This piece joins a gear housing to a stepping motor and carries the rotor's front bearing. Heights run rearward from the gear housing's end face.

- Front: gear housing with a 34 H6 bore. Screw heads in it end at -2.5 mm.
- Bearing: 5 x 16 x 5 mm, from 0 to 5 mm, pressed forward with 28 N. An 8 mm sleeve turns just ahead of it.
- Rear: the stator's face lies at 10 mm. Its spigot, 33.98 mm js5 in diameter, reaches forward to 9 mm, and the winding, 32.3 mm across, to 5.3 mm.
- The bearing's seat must lie within a 0.02 mm position zone to the register that takes the stator's spigot, as the air gap is 0.06 mm.
- Four M2.5 screws pass through on a 38 mm circle, 30° either side of two flats.
- Outline of both neighbours: 43 mm round, flats 38 mm apart.
- Gear grease should find room ahead of the plate. 3,000 a year.

With 3,000 a year and an outline that isn't round, I die cast the plate in A380 and machine only what has to fit. The outside has 1° of draft and is widest at the rear seam, where the die parts.

The bearing's seat and the 34 mm register for the stator both open to the rear, so they can be turned in one chucking. That is how the 0.02 mm position is held. The register is bored to JS7 and the seat to H7. The spigot then has up to 0.038 mm of play in the register, which can put the stator another 0.019 mm off, and the bearing up to 0.026 mm in its seat, which adds 0.013 mm; with the zone's own 0.01 mm that takes up to 0.042 mm of the 0.06 mm air gap. A ledge with a 12 mm hole stops the bearing at the front and clears the sleeve by 2 mm.

The register is 5 mm deep, which leaves 0.3 mm ahead of the winding. At the front a 33.97 mm spigot, 2 mm high, enters the gear housing and stays 0.5 mm off the screw heads. A ring-shaped pocket, 4.5 mm deep, takes grease and leaves a 2.5 mm floor. The screw holes are 2.8 mm.

The model, in FreeCAD:

```python
"""Middle plate."""

import FreeCAD as App
import Part
from FreeCAD import Vector
from math import cos, hypot, radians, sin, sqrt, tan

HOUSING_END = 48.5
PLATE_END = 58.5
BODY_D, BODY_FLATS, SEAM, BODY_BLEND = 43, 38, 0.3, 1
DRAFT, CORE_DRAFT, LEAD_IN = 1, 2, 0.3
REGISTER_D, REGISTER_PLAY = 34, 0.03  # centres the plate in the gear housing, and the stator in the plate
TIE_CIRCLE, TIE_ANGLES, TIE_HOLE = 38, (30, 150, 210, 330), 2.8
MOTOR_BEARING = (5, 16, 5)  # 625-2RS: the front one's lips keep the gear's grease out of the motor
SEAT_FIT = 0.008
SPIGOT_H, PLATE_LIP_D = 2, 12
GREASE_POCKET = (20, 30, 4.5)  # inside, outside, depth


def slope(angle):
    return tan(radians(angle))


def polar(r, angle):
    return r * cos(radians(angle)), r * sin(radians(angle))


def turned(*points):
    """A round piece from its (radius, z) outline."""
    corners = [Vector(r, 0, z) for r, z in points]
    face = Part.Face(Part.makePolygon(corners + corners[:1]))
    return face.revolve(Vector(0, 0, 0), Vector(0, 0, 1), 360)


def body_outline(z, inset=0):
    r, x = BODY_D / 2 - inset, BODY_FLATS / 2 - inset
    # centre of the blend between a flat and the round
    cx = x - BODY_BLEND
    cy = sqrt((r - BODY_BLEND) ** 2 - cx ** 2)
    # where the blend meets the round, and its middle
    tx, ty = cx * r / (r - BODY_BLEND), cy * r / (r - BODY_BLEND)
    dx, dy = 1 + cx / (r - BODY_BLEND), cy / (r - BODY_BLEND)
    mx = cx + BODY_BLEND * dx / hypot(dx, dy)
    my = cy + BODY_BLEND * dy / hypot(dx, dy)

    def arc(a, b, c):
        return Part.Arc(Vector(*a, z), Vector(*b, z), Vector(*c, z)).toShape()

    def line(a, b):
        return Part.LineSegment(Vector(*a, z), Vector(*b, z)).toShape()

    return Part.Wire([
        line((x, -cy), (x, cy)),
        arc((x, cy), (mx, my), (tx, ty)),
        arc((tx, ty), (0, r), (-tx, ty)),
        arc((-tx, ty), (-mx, my), (-x, cy)),
        line((-x, cy), (-x, -cy)),
        arc((-x, -cy), (-mx, -my), (-tx, -ty)),
        arc((-tx, -ty), (0, -r), (tx, -ty)),
        arc((tx, -ty), (mx, -my), (x, -cy)),
    ])


TIE_SPOTS = [polar(TIE_CIRCLE / 2, angle) for angle in TIE_ANGLES]


def plate_skin():
    """The middle plate's outside; its die parts at the rear seam."""
    length = PLATE_END - HOUSING_END
    taper = (length - 2 * SEAM) * slope(DRAFT)
    return Part.makeLoft([body_outline(0, taper + SEAM), body_outline(SEAM, taper), body_outline(length - SEAM), body_outline(length, SEAM)], True, True)


def grease_pocket():
    inside, outside, depth = GREASE_POCKET
    mouth, floor, lean = -SPIGOT_H, depth - SPIGOT_H, depth * slope(2 * CORE_DRAFT / 2) if False else depth * slope(2 * CORE_DRAFT)
    pocket = turned((inside / 2, mouth), (outside / 2, mouth), (outside / 2 - lean, floor), (inside / 2 + lean, floor))
    return pocket.makeFillet(1, [e for e in pocket.Edges if e.CenterOfMass.z > floor - 0.01])


length, spigot, register = PLATE_END - HOUSING_END, (REGISTER_D - REGISTER_PLAY) / 2, REGISTER_D / 2
seat, floor = (MOTOR_BEARING[1] + SEAT_FIT) / 2, MOTOR_BEARING[2]
plate = plate_skin()
plate = plate.fuse(turned((0, -SPIGOT_H), (spigot - LEAD_IN, -SPIGOT_H), (spigot, LEAD_IN - SPIGOT_H), (spigot, 0), (0, 0))).removeSplitter()
plate = plate.cut(turned(
    (0, -SPIGOT_H), (PLATE_LIP_D / 2, -SPIGOT_H), (PLATE_LIP_D / 2, 0), (seat, 0), (seat, floor - LEAD_IN), (seat + LEAD_IN, floor),
    (register, floor), (register, length - LEAD_IN), (register + LEAD_IN, length), (0, length)))
plate = plate.cut(grease_pocket())
for x, y in TIE_SPOTS:
    plate = plate.cut(Part.makeCylinder(TIE_HOLE / 2, length + 2 * SPIGOT_H, Vector(x, y, -SPIGOT_H)))

result = plate
Part.show(result)
```
